A robot's encoders keep their turn counts from a backup battery, which sits on the outside of a cast wall. Design its housing, 200 a year.

Positions count from the middle of the mounting area, with heights from the face of the rubber sheet on the wall:
- The battery is 70 × 50 × 22 mm and weighs 110 g. It lies flat and centred on the sheet, which is 2 mm thick and gives 0.4 mm when clamped.
- The wall has four M5 threads at (±51, ±46).
- A socket 12 mm across stands at (0, −38). Its leads rise about 38 mm before they turn down to the battery.
- The battery must not shift while the robot swings, at up to 170°/s with hard stops.
- Dust, spatter and hose water: IP65.
- A fitter changes the battery with one hex key.

One open-mouthed ABS box has two jobs: its rim seals on the rubber sheet and its inside holds the battery. It is 130 × 120 mm at the mouth and 64 mm deep, with 3 mm walls, so the leads have ample height.

Eight ribs locate the battery, two on each side, with 0.3 mm of play. Each has a 6 mm ledge at 24.5 mm height. Under the battery the sheet isn't clamped, so it stands 0.4 mm proud and lifts the top of the 22 mm battery to 22.4 mm. Ledges at 22.3 mm would press it by only 0.1 mm, and a battery 0.1 mm thinner would lie loose. So the ledges stand higher, and each battery gets a 3 mm sheet of soft closed-cell foam stuck on its top, cut out round the leads. Squeezed to 2.1 mm under the ledges, the foam takes up 0.5 mm either way.

The screws sit in deep wells and clamp only 3 mm of plastic, level with the rim, so short M5 screws are enough. The wells stand 4 mm inside the walls at the mouth and join them at the box's floor, through which they pull the rim onto the sheet. The wells are closed toward the inside, so water in them can't reach the battery.

Injection moulding suits the thin ribs. Walls have 1° of draft and every feature draws along the depth, so the tool needs no slides. That matters at 200 a year.

CAD program (CadQuery, mm):

```python
"""Battery box. Holds the cells that keep the encoders' turn counts."""

import math
import cadquery as cq

CLEAR = {3: 3.4, 4: 4.5, 5: 5.5, 6: 6.6, 8: 9, 10: 11, 12: 13.5, 16: 17.5}


def grid(firsts, seconds):
    return tuple((a, b) for a in firsts for b in seconds)


BATTERY_BOX = (130, 120, 64)
BATTERY_WALL = 3
BATTERY_SCREWS = grid((-51, 51), (-46, 46))


def block(w, h, deep, radius, draft):
    """A block with rounded corners, standing on the XY plane and narrowing upward by the draft."""
    sketch = cq.Sketch().rect(w, h).vertices().fillet(radius)
    return cq.Workplane("XY").placeSketch(sketch).extrude(deep, taper=draft)


def turned(profile):
    """A profile of (radius, level) revolved about the Z axis."""
    return cq.Workplane("XZ").polyline(profile).close().revolve(360, (0, 0, 0), (0, 1, 0))


BATTERY_SIZE = (70, 50, 22)
FOAM_ROOM = 2.5  # under the ledges: 0.4 by which the sheet lifts the battery, and 2.1 for the 3 mm foam on its top, squeezed


def battery_box_body():
    w, h, deep = BATTERY_BOX
    body = block(w, h, deep, 10, 1).faces(">Z").edges().fillet(5)
    bore = turned([(0, 0), (CLEAR[5] / 2, 0), (CLEAR[5] / 2, BATTERY_WALL), (4.75, BATTERY_WALL), (5.5, deep), (0, deep)])
    for x, y in BATTERY_SCREWS:
        body = body.cut(bore.translate((x, y, 0)))
    return body


def battery_box_room():
    """The hollow inside. Eight ribs left standing in it hold the battery against the sheet on the wall."""
    (w, h, deep), wall, (cell_w, cell_h, cell_t) = BATTERY_BOX, BATTERY_WALL, BATTERY_SIZE
    room = block(w - 2 * wall, h - 2 * wall, deep - wall, 7, 1).faces(">Z").edges().fillet(2)

    post = turned([(0, 0), (7, 0), (8, deep), (0, deep)])
    for x, y in BATTERY_SCREWS:
        room = room.cut(post.translate((x, y, 0)))

    # the ribs thicken towards the roof by a draft of 0.6 degrees
    thick = 0.6 + (deep - 5) * math.tan(math.radians(0.6))
    section = [(-0.6, 5), (0.6, 5), (thick, deep), (-thick, deep)]
    for axis, half, across, places in (("Y", cell_w / 2 + 0.3, w / 2, (-12, 12)), ("X", cell_h / 2 + 0.3, h / 2, (-20, 20))):
        side_plane, end_plane = ("XZ", "YZ") if axis == "Y" else ("YZ", "XZ")
        blade = cq.Workplane(end_plane).polyline(section).close().extrude(w, both=True)
        for side, at in grid((-1, 1), places):
            outline = [(side * u, z) for u, z in ((half + 0.4, 6), (across, 6), (across, deep), (half - 7, deep), (half - 6, cell_t + FOAM_ROOM), (half, cell_t + FOAM_ROOM))]
            rib = cq.Workplane(side_plane).polyline(outline).close().extrude(3, both=True).intersect(blade)
            room = room.cut(rib.translate((0, at, 0) if axis == "Y" else (at, 0, 0)))
    return room


result = battery_box_body().cut(battery_box_room())
```
